Each driven wheel has a sealed, dry motor room. This part stands between motor and brake, and places the motor shaft. Datum: the shoulder in the motor casing, z = 0, with z towards the brake.

- Casing: 88 mm bore; the shoulder is 70 mm inside. Three M3 threads on a 78 mm circle at 30°, 150° and 270°. A 7 mm way for leads at 90°, 39 mm from the axis, must carry on through.
- Shaft: 6901 bearing (12 × 24 × 6) at z = 0 to 6, fitted from the motor's side. Its inner ring, 16 mm across, must be reachable from the brake's side. The shaft goes on at 10 mm.
- Brake: 71 mm across, seated at z = 8. Three M3 screws on a 63 mm circle at 90°, 210° and 330°. Its 54 mm lining disc rubs directly on this part with 2.5 N m.

We need 240 a year.

The brake lining decides the material. It rubs on this face, and aluminium would wear, so I take C45 steel. The piece is a plain disc, turned and parted off the bar, then drilled in a jig.

It is 87.97 mm across, a sliding fit in the casing, and 8 mm thick, from the shoulder to the brake's seat. The bearing seat is 23.99 mm, a light press, and 6 mm deep. That leaves a 2 mm lip, bored to 20 mm: it stops the outer ring, yet a sleeve can reach through it to back the inner ring while the shaft is pressed in.

The brake's three holes are tapped M3 right through. Each screw takes only 2.5 / (3 × 0.0315) = 26 N. Three 3.4 mm holes take the casing's screws, whose heads clear the brake. The 7 mm hole for the leads begins 39 - 3.5 = 35.5 mm from the axis, right at the rim of the brake's body: the brake doesn't cover it, but there is no gap between them.

The model, in build123d:

```python
"""End shield. Here z counts from the middle of the tyre: the casing's shoulder, the brief's z = 0, lies at z = 154."""

import math
from build123d import *

def ring(circle, count, start=0):
    """Points spaced evenly on a circle of that diameter."""
    return [polar(circle / 2, start + k * 360 / count) for k in range(count)]


def polar(radius, angle):
    return (radius * math.cos(math.radians(angle)), radius * math.sin(math.radians(angle)))


CLEAR = {3: 3.4, 4: 4.5, 5: 5.5, 6: 6.6, 8: 9, 10: 11}
EDGE = 0.5  # lead-in on turned edges
SEAT = 0.01  # k6 over a bearing's bore, M7 under its outside
SLIP = 0.03  # sliding or bonded fit
HUB_CHAMBER = 88
SHIELD_AT = 154
BRAKE_AT = 162
SHIELD_BOLTS = ring(78, 3, 30)
BRAKE_BOLTS = ring(63, 3, 90)
SHIELD_WAY = [polar(39, 90)]


def steps(start, *runs):
    """Corners (diameter, z) of a stepped line: each run is a diameter and the z at which it ends."""
    starts = [start, *(end for _, end in runs)]
    return [corner for (d, end), z in zip(runs, starts) for corner in ((d, z), (d, end))]


def profile(outside, inside=None, edge=EDGE):
    """The closed half section of a turned piece, with a lead-in on its square outer edges."""
    inside = inside or [(0, outside[0][1]), (0, outside[-1][1])]
    corners, out = [Vector(d / 2, z) for d, z in outside + inside[::-1]], []
    for before, at, after in zip(corners[-1:] + corners, corners, corners[1:] + corners[:1]):
        a, b = at - before, after - at
        if at.X and min(a.length, b.length) > 2.2 * edge and a.normalized().cross(b.normalized()).Z > 0.95:
            out += [at - a.normalized() * edge, at + b.normalized() * edge]
        else:
            out.append(at)
    return [(p.X, p.Y) for p in out]


def section(corners):
    with BuildSketch(Plane.XZ) as half:
        with BuildLine():
            Polyline(*corners, close=True)
        make_face()
    return half.sketch


def discs(places, d, plane):
    with BuildSketch(plane) as flat:
        with Locations(*places):
            Circle(d / 2)
    return flat.sketch


def drill(places, d, start, end, plane=Plane.XY):
    extrude(discs(places, d, plane.offset(start)), amount=end - start, dir=plane.z_dir, mode=Mode.SUBTRACT)


END_SHIELD = profile(steps(SHIELD_AT, (HUB_CHAMBER - SLIP, BRAKE_AT)), steps(SHIELD_AT, (24 - SEAT, SHIELD_AT + 6), (20, BRAKE_AT)))

with BuildPart() as shield:
    revolve(section(END_SHIELD), Axis.Z)
    drill(SHIELD_BOLTS, CLEAR[3], SHIELD_AT, BRAKE_AT)
    drill(BRAKE_BOLTS, 3, SHIELD_AT, BRAKE_AT)  # tapped M3
    drill(SHIELD_WAY, 7, SHIELD_AT, BRAKE_AT)  # for the brake's and the encoder's leads

result = shield.part
```
